This holds one row of twelve flat cables while tools straighten their bare wires; 120 a year. Jackets are 2.9 x 1.4 mm at 3.5 mm pitch, with 0.4 mm wires at mid-height. Datums are the plate below, the row's middle and the line where the jackets end. The wires lie 6 mm up. Two 6 mm pins stand 2 mm proud, 27.5 mm either side and 41 mm behind the line. Magnets, 8 x 3 mm, lie flush in the plate, equally far apart, 18 mm behind. A steel lid lies 8.6 mm up, with a soft pad 42 mm wide. Its three 4.4 mm holes are 27.5 mm out: two 27 mm behind the line, one 6 mm behind, on the right seen from above with the wires pointing away. It is pressed with 60 N. The tools drag the wires forward, and a blade passes 1 mm beyond the line. Operators swap it by hand.

Each cable gets its own groove, so a part row stays on pitch too. The grooves are 3.0 mm wide and 1.0 mm deep, with their floor 5.3 mm up. That puts the wires at 6 mm and leaves the jackets 0.4 mm proud for the pad.

A lip at the line, 0.5 mm thick and 0.4 mm high, stops the jackets against the drag. It stays 0.1 mm below the wires and 0.5 mm clear of the blade.

One plate pin fits a 6.02 mm reamed hole. The other fits a 6.05 mm slot that runs across, so it only squares the carrier. Magnets underneath hold it down, and two more on top hold the lid. Three 4 mm pins let the lid on one way only. The top stops 0.3 mm below the lid, so the force goes through the pad.

It is milled from 6061 plate, 66 x 87.5 x 8.3 mm, and left bare.

The model, in FreeCAD:

```python
"""Carrier.

Sizes are given by their place in the machine: the top of the plate below (FIXTURE) is at z = 866, the row's middle at x = 40,
the line where the jackets end at y = 117, and the wires point to +y. The finished part's origin is the middle of its underside,
43.25 mm behind that line. Spots at negative x belong to a second carrier beside this one.
"""

import FreeCAD as App
import Part
from FreeCAD import Vector

UP = (0, 0, 1)
DOWN = (0, 0, -1)


def about(middle, size):
    return middle - size / 2, middle + size / 2


def mid(span):
    return (span[0] + span[1]) / 2


def size(span):
    return span[1] - span[0]


def pair(offset, middle=0):
    return middle - offset, middle + offset


def step(point, way, distance):
    return tuple(p + w * distance for p, w in zip(point, way))


def against(way):
    return tuple(-w for w in way)


def at(x, y, z, way, slot=None):
    """Spots on a grid: a point, the way that a pin or magnet goes in, and a third value that this part does not use."""
    xs, ys, zs = [v if isinstance(v, (list, tuple)) else [v] for v in (x, y, z)]
    return [((px, py, pz), way, slot) for px in xs for py in ys for pz in zs]


def both(spots):
    """Right-hand spots, after their left-hand twins."""
    return [((-p[0], p[1], p[2]), (-w[0], w[1], w[2]), slot) for p, w, slot in spots] + spots


CARRIAGE = (pair(77), (62, 136), (812, 846))
FIXTURE = (CARRIAGE[0], (-10, 144), (852, 866))
STATION_X = 40
WIRE_Z = 872
CABLES, CABLE_PITCH, CABLE_W, CABLE_T, SQUEEZE = 12, 3.5, 2.9, 1.4, 0.1
STRIP_Y, JACKET_STOP = 117, (0.5, 0.4)  # the jackets end against a lip, so thick and high
GROOVE_W, GROOVE_Z, GROOVE_RUNOUT = CABLE_W + 0.1, (WIRE_Z - CABLE_T / 2, WIRE_Z + 0.3), 2
LID_PAD = (about(STATION_X, CABLES * CABLE_PITCH), (99, 115), (WIRE_Z + CABLE_T / 2 - SQUEEZE, WIRE_Z + CABLE_T / 2 - SQUEEZE + 2))
LID_FLOAT = 0.3  # the lid bears on its pad, not on the carrier
CARRIER = (about(STATION_X, 66), (30, STRIP_Y + JACKET_STOP[0]), (FIXTURE[2][1], LID_PAD[2][1] - LID_FLOAT))
CARRIER_PIN_X, CARRIER_PIN_Y, CARRIER_PIN_PROUD, LID_PIN_Y, MAGNET_Y, HOLD_DOWN_Y = 27.5, 76, 2, (90, 111), 103, 99
PRESS, SLIP = -0.02, 0.02  # reamed holes for dowels, against their size
SLOT_PLAY = 0.05  # milled slots for dowels, against their size
CARRIER_PINS = both(at(pair(CARRIER_PIN_X, STATION_X), CARRIER_PIN_Y, FIXTURE[2][1] + CARRIER_PIN_PROUD, DOWN))  # too short to wedge
LID_PINS = [spot for x in pair(STATION_X) for y, ends in zip(LID_PIN_Y, (pair(CARRIER_PIN_X, x), x + CARRIER_PIN_X)) for spot in at(ends, y, CARRIER[2][0] + 11, DOWN)]  # the lid fits these three one way only
MAGNETS = both(at(pair(CARRIER_PIN_X, STATION_X), MAGNET_Y, CARRIER[2][1], DOWN))
HOLD_DOWNS = [both(at(pair(CARRIER_PIN_X, STATION_X), HOLD_DOWN_Y, FIXTURE[2][1], way)) for way in (DOWN, UP)]  # in the fixture and in the carriers: 28 N a carrier, three times the lid's


def seat(envelope):
    """A piece's own origin: the middle of its underside."""
    return mid(envelope[0]), mid(envelope[1]), envelope[2][0]


def block(x, y, z):
    return Part.makeBox(size(x), size(y), size(z), Vector(x[0], y[0], z[0]))


def holes(spots, d, depth, start=0):
    return [Part.makeCylinder(d / 2, depth, Vector(*step(point, way, start)), Vector(*way)) for point, way, _ in spots]


def slot_cut(span, centre, apart, wide):
    """An upright slot with round ends."""
    (left, right), (front, back) = about(centre[0], apart), about(centre[1], wide)
    y, z, r = centre[1], span[0], wide / 2
    edges = [
        Part.LineSegment(Vector(left, front, z), Vector(right, front, z)).toShape(),
        Part.Arc(Vector(right, front, z), Vector(right + r, y, z), Vector(right, back, z)).toShape(),
        Part.LineSegment(Vector(right, back, z), Vector(left, back, z)).toShape(),
        Part.Arc(Vector(left, back, z), Vector(left - r, y, z), Vector(left, front, z)).toShape(),
    ]
    return Part.Face(Part.Wire(edges)).extrude(Vector(0, 0, size(span)))


GROOVE_ROW = (CABLES - 1) * CABLE_PITCH + GROOVE_W
RUNOUTS = [(STRIP_Y - GROOVE_RUNOUT / 2, GROOVE_Z[0]), (STRIP_Y + JACKET_STOP[0] / 2, GROOVE_Z[0] + JACKET_STOP[1])]  # y and floor: behind the lip, and over it


def carrier_blank():
    x, y, z = CARRIER
    blank = block(x, y, z)
    blank = blank.makeFillet(3, [e for e in blank.Edges if abs(e.tangentAt(e.FirstParameter).z) > 0.9])
    blank = blank.cut(block(about(STATION_X, GROOVE_ROW + 3), y, (GROOVE_Z[1], z[1])))
    cuts = holes(CARRIER_PINS[2:3], 6 + SLIP, 2 * size(z), -size(z))
    cuts.append(slot_cut(z, CARRIER_PINS[3][0][:2], 1.5, 6 + SLOT_PLAY))  # the second pin only clocks the carrier
    cuts += holes(LID_PINS, 4 + PRESS, 12)
    cuts += holes(MAGNETS, 6.1, 3)
    cuts += holes(HOLD_DOWNS[1], 8.1, 3)
    return blank.cut(cuts)


grooves = [  # one for each cable, so that a part row lies on the tools' pitch too
    block(about(STATION_X + (i - (CABLES - 1) / 2) * CABLE_PITCH, GROOVE_W), (CARRIER[1][0], RUNOUTS[0][0]), GROOVE_Z)
    for i in range(CABLES)
]
carrier = carrier_blank().cut(grooves)
for y, floor in RUNOUTS:
    carrier = carrier.cut(slot_cut((floor, GROOVE_Z[1]), (STATION_X, y), GROOVE_ROW, GROOVE_RUNOUT))

result = carrier.removeSplitter().translated(Vector(*against(seat(CARRIER))))
Part.show(result)
```
